Four M5 socket-head bolts, heads 8.5 mm across, hold a model aircraft's propeller against a hub. Their heads would sink into a wooden boss, so something must spread their force. Take z = 0 at the boss's front face. The bolts stand on a 30 mm circle. A shaft nose of 9.98 mm passes through the middle and should centre the part. With the thickest boss the nose ends 5.5 mm ahead of z = 0, and the part must still be centred on it. The propeller pulls forward with 250 N and, in fast turns, adds a bending moment of 29 N m; together they can load one bolt with some 560 N. The user changes propellers outdoors. Yearly need: 200.

A flat disc does this job. Four bare heads would bear on about 130 mm²; a disc 42 mm across spreads the same force over about 1,200 mm². The heads reach out to radius 19.25 mm, and the front face is flat to radius 20 mm inside a 1 mm chamfer, so they sit fully on it.

I make it 4 mm thick in 7075-T6. It then still lies wholly on the shaft nose when the boss is at its thickest. The 10.1 mm bore slides over the nose with 0.12 mm of play and keeps the disc central. Bolt holes of 5.3 mm leave the bolts 0.3 mm of play.

It is turned and parted from bar, drilled in a jig for the four holes, and anodised black against the weather. Small chamfers on the rear edges spare the wood.

The model, in FreeCAD:

```python
"""Clamp washer."""

import math

import FreeCAD as App
import Part
from FreeCAD import Vector

EDGE = 0.3  # broken edges
HUB_D = 42
HUB_CHAMFER = 1
PROP_PCD = 30
WASHER_T, WASHER_BORE, WASHER_HOLE = 4, 10.1, 5.3


def rims(part, d, z):
    """The circular edges of that diameter at that height."""
    return [e for e in part.Edges if isinstance(e.Curve, Part.Circle) and abs(2 * e.Curve.Radius - d) < 1e-3 and abs(e.Curve.Center.z - z) < 1e-3]


washer = Part.makeCylinder(HUB_D / 2, WASHER_T)
washer = washer.cut(Part.makeCylinder(WASHER_BORE / 2, WASHER_T + 2, Vector(0, 0, -1)))
washer = washer.makeChamfer(HUB_CHAMFER, rims(washer, HUB_D, WASHER_T))
washer = washer.makeChamfer(EDGE, rims(washer, HUB_D, 0) + rims(washer, WASHER_BORE, 0))
for i in range(4):
    a = math.radians(90 * i)
    pos = Vector(PROP_PCD / 2 * math.cos(a), PROP_PCD / 2 * math.sin(a), -1)
    washer = washer.cut(Part.makeCylinder(WASHER_HOLE / 2, WASHER_T + 2, pos))

result = washer
Part.show(result)
```
